Toes must not reach a mowing rover's blades from below, yet grass has to. This part closes the underside. x is from the centre line, y ahead of the front axle.

- Two cutters turn at x = ±75.5, y = 140, with a swept radius of 74.6 mm.
- The part hangs from a lip above it on 4 mm spacers, by M4 screws at (±30, 210), (±106, 63) and (0, 63).
- The blades run 2 mm above the lip's underside. Their screw heads hang 3 mm below the blades.
- ISO 13857: for slots over 5 and up to 15 mm wide, toes need 10 mm of distance to the blades.
- Before the nose lifts, a foot or stone may push up with 130 N at y = 140, and with 150 N at the rear edge.
- Grass enters standing, as the rover drives forward; clippings must fall out.
- It comes off for every blade change. 200 a year.

The distance sets the thickness. Spacers and lip put the top face 6 mm below the blades, so 4 mm of plate makes up the 10 mm. The blunt screw heads stay nearer than that, a shortfall I accept and report.

Twenty slots, 11 mm wide, run in the driving direction, so grass isn't combed flat. The bars between them are 4 mm, which leaves 73 % open across the slots. The longest is 130 mm. With 130 N on its middle and its ends held, a bar sees 130 x 130 / 8 / 10.7 = 197 MPa and bends 1 mm, short of the screw heads. That calls for 6061-T6, which yields at 240 MPa, and for a load test, since the rim gives a little.

The ends have a 76 mm radius about the cutters and cover the blades' circles. A rear extension reaches the three back screws.

A flat laser-cut plate needs no tool and comes off with five screws. It is anodised black.

The model, in FreeCAD:

```python
"""Blade guard. Its underside lies on z = 0. y points backwards from the front axle, so what the brief puts ahead of it is negative here."""

import FreeCAD as App
import Part
from FreeCAD import Vector

SHIELD_BACK = -57  # the guard's rear edge, flush with that of the shield, whose lip carries it
GUARD_R = 76
GUARD_T = 4
GUARD_BLEND = 10
GUARD_SLOTS, GUARD_SLOT, GUARD_PITCH, GUARD_RIM, SLOT_CORNER = 20, 11, 15, (4, 11), 2  # a toe's slot to ISO 13857; its rim at the sides, and at front and back
GUARD_EDGE, GUARD_FRONT_X, GUARD_BACK_X = 6, 30, 106  # its screws: how far inside its edge, and from the middle
CUTTER_X, CUTTER_Y = 75.5, -140  # the swung blades span 300, and pass each other by 2 and the shield's lip by 4
SIDES = (1, -1)

CLEAR = {3: 3.4, 4: 4.5, 5: 5.5, 6: 6.6}  # ISO 273, medium


def oblong(x, radius):
    """A round-ended plate about the cutters' line, its ends centred on -x and x."""
    low, high = CUTTER_Y - radius, CUTTER_Y + radius
    edges = [
        Part.LineSegment(Vector(-x, low, 0), Vector(x, low, 0)).toShape(),
        Part.Arc(Vector(x, low, 0), Vector(x + radius, CUTTER_Y, 0), Vector(x, high, 0)).toShape(),
        Part.LineSegment(Vector(x, high, 0), Vector(-x, high, 0)).toShape(),
        Part.Arc(Vector(-x, high, 0), Vector(-x - radius, CUTTER_Y, 0), Vector(-x, low, 0)).toShape(),
    ]
    return Part.Face(Part.Wire(edges)).extrude(Vector(0, 0, GUARD_T))


def uprights(shape):
    """The edges that run through the plate's thickness."""
    return [e for e in shape.Edges if e.BoundBox.ZLength > GUARD_T / 2]


GUARD_SCREWS = [*[(side * GUARD_FRONT_X, CUTTER_Y - GUARD_R + GUARD_EDGE) for side in SIDES], *[(k * GUARD_BACK_X, SHIELD_BACK - GUARD_EDGE) for k in (1, 0, -1)]]

side_rim, end_rim = GUARD_RIM
back_x = GUARD_BACK_X + GUARD_EDGE
back = Part.makeBox(2 * back_x, SHIELD_BACK - CUTTER_Y, GUARD_T, Vector(-back_x, CUTTER_Y, 0))
blank = oblong(CUTTER_X, GUARD_R).fuse(back).removeSplitter().Solids[0]
# the rear corners
blank = blank.makeFillet(GUARD_EDGE, [e for e in uprights(blank) if e.CenterOfMass.y > SHIELD_BACK - 0.01])
# where the rear part meets the round ends
blank = blank.makeFillet(GUARD_BLEND, [
    e for e in uprights(blank)
    if abs(e.CenterOfMass.x) > GUARD_BACK_X + 1 and CUTTER_Y < e.CenterOfMass.y < SHIELD_BACK - GUARD_EDGE - 1
])

slot_r = GUARD_R - end_rim
opening = oblong(CUTTER_X + GUARD_R - side_rim - slot_r, slot_r)
cutouts = []
for i in range(GUARD_SLOTS):
    x = (i - (GUARD_SLOTS - 1) / 2) * GUARD_PITCH
    strip = Part.makeBox(GUARD_SLOT, 2 * GUARD_R, GUARD_T, Vector(x - GUARD_SLOT / 2, CUTTER_Y - GUARD_R, 0))
    slot = opening.common(strip).Solids[0]
    corners = [e for e in uprights(slot) if abs(abs(e.CenterOfMass.x - x) - GUARD_SLOT / 2) < 0.01]
    cutouts.append(slot.makeFillet(SLOT_CORNER, corners))

for x, y in GUARD_SCREWS:
    cutouts.append(Part.makeCylinder(CLEAR[4] / 2, GUARD_T + 2, Vector(x, y, -1)))

result = blank.cut(Part.makeCompound(cutouts))
Part.show(result)
```
